Along the top of a robot's forearm, leads and an air hose for the print head need a carrier that shelters the leads from dripping mortar and knocks. It stands on two flat decks, 130 mm long and 740 mm apart between centres, in a strip 135 mm wide beside the hose posts, and should reach at least 215 mm past each deck's centre. Each deck has two M6 threads, 12 mm deep, 40 mm to either side of its centre along the arm and 40 mm in from the strip's outer edge. Four plug pairs, up to size M17, are parted by fitters inside it near the rear deck, clips with M6 studs hold the leads and a 14 mm hose, and two earth lugs need bare-metal contact; the load is only the cables' weight and the tug of a moving loop, and 1,000 arms are built a year.

Cables need a roof and a wall, and fitters need an open side. A channel lying on its side gives all three. I saw it from extruded 6063 stock, 60 by 60 mm with 6 mm walls, to 1,197 mm. Bent sheet would do the same, but 2 mm sheet gives an M6 thread little to hold, and 6 mm takes it directly.

Inside there are 48 mm of height and 54 of depth, enough for the four plug pairs in two rows. The leads lie on the lower flange with four clip threads and two earth threads. The air hose runs on top, on three more.

Two M6 screws at each deck go through the lower flange. A 12 mm hole above each one lets screw and key in from the top. Left open, these four holes would let mortar drip through, at one straight onto a plug pair. So each is closed with a ribbed plastic sealing cap for a 12 mm bore, pushed in once its screw is tight and before the air hose is laid over it. The ribs grip in the 6 mm flange. Under its head the cap is at most 8 mm long, so it hangs no more than 2 mm into the channel and leaves the plug pairs 46 mm of height. Paint protects the rail, so the earth lugs need washers that bite through it.

CAD program (OpenSCAD, mm):

```openscad
// Service rail. x counts from the elbow's axis, with the wrist toward -x and the decks' centres at -447 and -1187;
// y counts from the forearm's middle, with the posts toward +y; z = 0 is the decks' top.

$fn = 96;
eps = 0.1;

CLEAR_6 = 6.6;  // ISO 273
GEARBOX_FRONT = -262;
DECKS = [185, 925];

RAIL = [60, 60, 6];  // wide, high, wall
RAIL_SIDE = -125;
RAIL_ENDS = [-1425, -228];
DECK_X = [for (z = DECKS) GEARBOX_FRONT - z];
RAIL_SCREWS = [[40, RAIL_SIDE + 40], [-40, RAIL_SIDE + 40]];
RAIL_CLIPS = [-300, -820, -1385];
RAIL_PLUGS = -480;  // the head's leads are plugged to the arm's here, inside the rail, between two clips and two earth studs
LEAD_CLIPS = [RAIL_CLIPS[0], 2 * RAIL_PLUGS - RAIL_CLIPS[0], RAIL_CLIPS[1], RAIL_CLIPS[2]];
RAIL_EARTHS = [for (x = [-372, -580]) [x, RAIL_SIDE + 50]];
DECK_SCREWS = [for (at = DECK_X, screw = RAIL_SCREWS) [at + screw[0], screw[1]]];

// Holes through the flange whose upper face is at that level
module holes(level, spots, d) {
    for (spot = spots)
        translate([spot[0], spot[1], level - RAIL[2] - eps])
            cylinder(d = d, h = RAIL[2] + 2 * eps);
}

module rail_section() {
    wide = RAIL[0];
    high = RAIL[1];
    wall = RAIL[2];
    translate([RAIL_SIDE, 0])
        difference() {
            square([wide, high]);
            translate([wall, wall])
                square([wide - wall + eps, high - 2 * wall]);
        }
}

difference() {
    translate([RAIL_ENDS[0], 0, 0])
        rotate([90, 0, 90])
            linear_extrude(RAIL_ENDS[1] - RAIL_ENDS[0])
                rail_section();

    // The 12 mm holes let the decks' screws and their key in; a ribbed cap then closes each against mortar
    holes(RAIL[1], DECK_SCREWS, 12);
    holes(RAIL[2], DECK_SCREWS, CLEAR_6);

    // M6 threads
    holes(RAIL[1], [for (x = RAIL_CLIPS) [x, RAIL_SIDE + 45]], 6);
    holes(RAIL[2], [for (x = LEAD_CLIPS) [x, RAIL_SIDE + 28]], 6);
    holes(RAIL[2], RAIL_EARTHS, 6);
}
```
